This plate closes the hub of a six-rotor spraying drone from above and holds the roots of its arms. Datum: hub centre, plate's underside.

- Six arm clamps bear from below, centred at radius 124 mm, every 60° from +x. Each has four M4 bolts at ±15 mm along and ±25.5 mm across the arm, two pegs 5 mm across and 1.8 mm high at ±15 mm on its centreline, and an M4 screw in the middle.
- Each arm can push 2.1 kN toward the centre through its pegs, all six at once.
- Four canopy brackets on top, at 30°, 150°, 210° and 330°: two M3 screws each, at radius 143 mm, ±5 mm across.
- Four M3 posts on top at (±66, ±62).
- Arm plugs below, out to radius 73 mm, must be reached by hand.
- Room: 156 mm from the centre toward the arms, 161 mm between them, but 150 mm toward ±y.
- Damp, some pesticide vapour. 600 a year.

Most of the load lies in the plane of the plate, so a flat sheet does the job: 2 mm 6061-T6, laser-cut and anodised. A casting would need a tool and machining for the same holes.

The peg holes are 5.2 mm and the M4 holes 4.5 mm. The pegs have less play and take the arm's push before the bolts do. Two pegs share 2.1 kN, which is 1,050 / (5 x 1.8) = 117 MPa of bearing pressure.

A twelve-sided opening, 156 mm across its flats, gives access to the plugs. Six 32 mm holes between the arms save weight. The narrowest section is at ±y, where the edge is cut straight at 145 mm to clear the canopy. It keeps 35 mm of width, and six equal pushes put 2,100 / (35 x 2) = 30 MPa of ring compression there, before bending.

The bracket holes are 4.2 mm, for self-clinching M3 nuts, so nobody has to hold a nut under the plate.

The model, in CadQuery:

```python
"""Top plate."""

import math
import cadquery as cq

ARM_ANGLES = range(0, 360, 60)
CLEAR = {3: 3.4, 4: 4.5, 5: 5.5, 6: 6.6}
FACET_R = 165
SIDE_FACETS = (30, 150, 210, 330)
PLATE_T = 2
PLATE_FACE_R = 148
TOP_FACET_R = 154
TOP_PLATE_L = 290
OPENING_R = 78
SEAT_R = 124
SEAT_BOLTS = [(x, y) for x in (-15, 15) for y in (-25.5, 25.5)]
SEAT_PEGS = [(-15, 0), (15, 0)]
PEG_HOLE = 5.2
CLINCH = {3: (4.2, 6.3, 1.5), 4: (5.4, 7.9, 2)}  # self-clinching nuts: hole, body, height
DECK_POSTS = [(x, y) for x in (-66, 66) for y in (-62, 62)]
BRACKET_SCREW_R, BRACKET_SCREW_Y = 143, 5


def polar(r, degrees):
    return r * math.cos(math.radians(degrees)), r * math.sin(math.radians(degrees))


def turned(x, y, degrees):
    """A point turned about the origin."""
    return polar(math.hypot(x, y), degrees + math.degrees(math.atan2(y, x)))


def outline(points, corner):
    """A plate with a closed outline, with its corners rounded."""
    return cq.Workplane("XY").polyline(points).close().extrude(PLATE_T).edges("|Z").fillet(corner)


def twelve_sided(face_r, facet_r):
    """Corners of an outline with six faces toward the arms and six facets between them."""
    half = (facet_r - face_r * math.cos(math.radians(30))) * 2
    r, a = math.hypot(face_r, half), math.degrees(math.atan2(half, face_r))
    return [polar(r, arm + side * a) for arm in ARM_ANGLES for side in (-1, 1)]


SEAT_HOLES, SEAT_PEG_HOLES = ([turned(SEAT_R + x, y, a) for a in ARM_ANGLES for x, y in places] for places in (SEAT_BOLTS, SEAT_PEGS))
BRACKET_HOLES = [turned(BRACKET_SCREW_R, y, a) for a in SIDE_FACETS for y in (-BRACKET_SCREW_Y, BRACKET_SCREW_Y)]

plate = (
    outline(twelve_sided(PLATE_FACE_R, TOP_FACET_R), corner=10)
    .intersect(cq.Workplane("XY").box(2 * FACET_R, TOP_PLATE_L, PLATE_T, centered=(True, True, False)))
    .cut(outline(twelve_sided(OPENING_R, OPENING_R), corner=10))  # the plugs are reached here
)

result = (
    plate.faces(">Z").workplane(origin=(0, 0, PLATE_T))
    .pushPoints(SEAT_HOLES + [polar(SEAT_R, a) for a in ARM_ANGLES]).hole(CLEAR[4])
    .pushPoints(SEAT_PEG_HOLES).hole(PEG_HOLE)
    .pushPoints(BRACKET_HOLES).hole(CLINCH[3][0])
    .pushPoints(DECK_POSTS).hole(CLEAR[3])
    .polarArray(114, 30, 360, 6).hole(2 * 16)  # lightening
)
```
